The operator's console of a laser cutter stands on a swivelling post beside the machine. This part is the horizontal arm between the machine and the post's elbow, and two 7 mm cables must run through it.

At the machine it is held by a flange, whose outer face is 308 mm from the post's axis. A sleeve, 46 mm square inside, is welded to that flange and surrounds the arm's first 70 mm. The other end slides into the aluminium elbow's socket, 45.6 mm square and 38 mm deep, with its floor 80 mm from the post's axis. Two M6 screws come up through the elbow, 108 and 90 mm from that axis, and pull the arm onto the socket's lower face.

The console weighs about 21 kg. Someone may lean on its tray with 300 N, 363 mm from the post's axis, in any direction from square to straight outward. Plan for 200 a year.

The worst lean comes with the tray turned straight outward, when both arms add up. At the sleeve's mouth, 238 mm from the post, 300 x (238 + 363) mm plus 210 x 238 mm gives 230 N·m.

A square tube of 45 mm fits sleeve and socket and leaves 33 mm inside for the cables. Its wall is 6 mm, chiefly so that the two M6 screws find a full diameter of thread without nuts inside the tube. The section modulus is then about 9800 mm³ and the stress 24 MPa, so the arm is far from yielding. With the tray square to the arm, 109 N·m of twist adds only 6 MPa of shear.

The tube is cold-drawn S235, which keeps its outside true enough for a socket with 0.3 mm of play a side. It is sawn to 228 mm, from flange to socket floor, and drilled and tapped in a jig.

The sleeve clears the arm by only 0.5 mm a side, so a fillet weld between arm and flange would keep the sleeve off, and a loose sleeve carries nothing. The sleeve is therefore welded to the flange first; then the arm is pushed in as far as the flange and welded to the sleeve's mouth, with a 5 mm fillet along all four sides. Only then does the sleeve take over the 230 N·m at its mouth, as reckoned above. Counting just the 29 mm flats between the arm's round corners, that weld bears about 44 MPa.

The part in build123d (millimetres):

```python
"""Console link."""

from functools import cache
from build123d import *

DOWN = (0, 0, -1)
RIGHT = (1, 0, 0)
CUT = Mode.SUBTRACT


def grid(*axes):
    """All points with these x, y and z; each is a number or a list."""
    xs, ys, zs = (a if isinstance(a, (list, tuple)) else [a] for a in axes)
    return [(x, y, z) for x in xs for y in ys for z in zs]


CONSOLE_AT = (1563, 303, 325)
BRACKET_END = 1245
FLANGE_T = 10
LINK = 45
LINK_WALL = 6
LINK_R = 8
ELBOW = [(-118, -145), (-20, -145), (42, -95), (42, 0), (-43, 0), (-43, -75), (-118, -75)]
SOCKET_DEPTH = 38
LINK_SCREW_X = (-108, -90)
LINK_X = (BRACKET_END + FLANGE_T - CONSOLE_AT[0], ELBOW[0][0] + SOCKET_DEPTH)


def facing(points, way, lift=0):
    """Places at the points, lifted along the way, with their z pointing that way."""
    return [Plane(Vector(p) + Vector(way) * lift, z_dir=way).location for p in points]


def drill(points, way, d, depth):
    """Holes into a face that looks that way."""
    with Locations(*facing(points, way)):
        Cylinder(d / 2, depth, align=(Align.CENTER, Align.CENTER, Align.MAX), mode=CUT)


def outline(points):
    """A sketch through the points; a third number rounds that corner."""
    face = Face(Wire.make_polygon([p[:2] for p in points]))
    for p in points:
        if len(p) == 3 and p[2] > 0:
            face = face.fillet_2d(p[2], [face.vertices().sort_by_distance((p[0], p[1], 0))[0]])
    return face if face.normal_at().Z > 0 else -face


def box_section(w, h, wall, r=None):
    r = 1.5 * wall if r is None else r
    corners = [(-1, -1), (1, -1), (1, 1), (-1, 1)]
    outer, inner = (outline([(a * (w / 2 - d), b * (h / 2 - d), r - d) for a, b in corners]) for d in (0, wall))
    return Face(outer.outer_wire(), [inner.outer_wire()])


def along_x(section, x0, x1, mode=Mode.ADD):
    """Extrudes a section in y and z."""
    extrude(Plane.YZ.offset(x0) * section, x1 - x0, dir=RIGHT, mode=mode)


@cache
def make_console_link():
    """Pushed through the sleeve as far as the flange; a 5 mm fillet along each side joins it to the sleeve's mouth."""
    with BuildPart() as tube:
        along_x(box_section(LINK, LINK, LINK_WALL, LINK_R), *LINK_X)
        drill(grid(LINK_SCREW_X, 0, -LINK / 2), DOWN, 6, LINK_WALL)
    return tube.part


result = make_console_link()
```
